As a vehicle's deck rises, a gap opens between it and the body, and hands must be kept out. A skirt hangs from the deck all round; this part is half of it, and two identical halves must close the ring.

Datum: the deck plate's underside, deck lowered, and the deck's middle.
- The body's outer rim lies 14 mm below, and the edge of its opening 16 mm below. The deck rises 60 mm, or 65 to its hard stop.
- The body's opening is 770 mm long and 786 mm wide. The deck frame inside is 740 mm long.
- Electrical units along both long sides reach up to 368 mm from the middle. Their upper screws, 68 mm below the datum, lie within 355 mm of the middle and must be reachable from the side.
- A removable cover, 736 × 82 mm, closes that access. Its four M5 screws sit 40 mm below the datum, at ±110 and ±330 mm.
- Indoors, 400 a year.

At the hard stop the opening's edge lies 16 + 65 = 81 mm below the deck plate. The skirt is 84 mm deep, so it still overlaps that edge by 3 mm.

Each half is an L, laser-cut from 3 mm DC01 and bent once. A half turn of the same piece completes the ring: the side's free end butts against the inside of the other half's end. One part number and one bend do the whole skirt, which is then welded to the deck plate.

The outer faces stand 379 mm from the middle at the end and 381 mm at the side. That leaves 6 mm to the opening at the end and 12 mm at the side, where the cover and its screw heads need room. Inside, 10 mm remain to the electrical units.

A notch 728 mm long and 34 mm high opens the lower edge in front of the screws. Above it are four 6.4 mm holes for M5 clinch nuts, which hold the cover.

CAD program (CadQuery, mm):

```python
"""Apron. Half of the guard that closes the gap under the raised deck."""

import cadquery as cq

BRACKET_R = 3
APRON_X, APRON_Y, APRON_H, APRON_T = 379, 381, 84, 3
APRON_NOTCH_L, APRON_NOTCH_H = 728, 34  # bares the electrics' upper screws when the deck is down
COVER_SCREWS = [(x, 44) for x in (-330, -110, 110, 330)]
CLINCH = {5: (6.4, 8.7, 2), 6: (8.7, 11, 4)}  # hole, body, height

bend = BRACKET_R + APRON_T

apron = (
    cq.Workplane("XY")
    .moveTo(APRON_T - APRON_X, -APRON_Y)
    .lineTo(APRON_X - bend, -APRON_Y)
    .tangentArcPoint((APRON_X, bend - APRON_Y), relative=False)
    .lineTo(APRON_X, APRON_Y)
    .lineTo(APRON_X - APRON_T, APRON_Y)
    .lineTo(APRON_X - APRON_T, bend - APRON_Y)
    .tangentArcPoint((APRON_X - bend, APRON_T - APRON_Y), relative=False)
    .lineTo(APRON_T - APRON_X, APRON_T - APRON_Y)
    .close()
    .extrude(-APRON_H)
)

front = cq.Workplane("XZ", origin=(0, -APRON_Y, -APRON_H))
notch = front.rect(APRON_NOTCH_L, 2 * APRON_NOTCH_H).extrude(-APRON_T).edges("|Y").fillet(5)
holes = front.pushPoints(COVER_SCREWS).circle(CLINCH[5][0] / 2).extrude(-APRON_T)

result = apron.cut(notch).cut(holes)
```
